Something must keep the spring-loaded release sleeve from leaving the front of an air socket.

- The part sits in a round-bottomed groove, 1.2 mm wide and 17.8 mm across at its root, cut in an 18.8 mm barrel. The groove's centre is 3.5 mm behind the barrel's front face.
- It is fitted after the sleeve, from the front, over the full barrel, and must not take a permanent set.
- The sleeve arrives from behind. Its bore opens forwards from 19.0 to 21.0 mm on a ramp at 30° to the axis. The ramp must land on this part, and the 21.0 mm bore must pass round it.
- Load: 10 N from the spring at rest, with a snap at every coupling, and up to 45 N by hand.
- Wet, oily workshop air.
- Quantity: 100,000 a year.

A ring that opens over the barrel and closes again can be a single turn of wire. Stainless 301 spring wire resists the wet air and needs no plating.

The wire is 1.1 mm, close to the groove's width. Seated, it lies 0.5 mm deep and stands 0.6 mm proud, 20.0 mm across, so the sleeve's front bore clears it by 0.5 mm a side while the ramp cannot pass. The ramp also presses the ring inwards, into its groove, rather than lifting it out.

To pass the barrel, the inside opens from 17.8 to 18.8 mm. The bending strain is 0.55 × (1/9.45 − 1/9.95) = 0.3%, which spring wire recovers from. The ring is wound a little tighter than it sits, so that it grips. The ends stand 8° apart, about 1.3 mm.

The part in CadQuery (millimetres):

```python
"""Stop ring."""

import cadquery as cq

RING_WIRE = 1.1
RING_GAP = 8
RING_GROOVE_D = 17.8
RING_R = (RING_GROOVE_D + RING_WIRE) / 2

result = (
    cq.Workplane("XZ")
    .center(RING_R, 0)
    .circle(RING_WIRE / 2)
    .revolve(360 - RING_GAP, (-RING_R, 0, 0), (-RING_R, 1, 0))
)
```
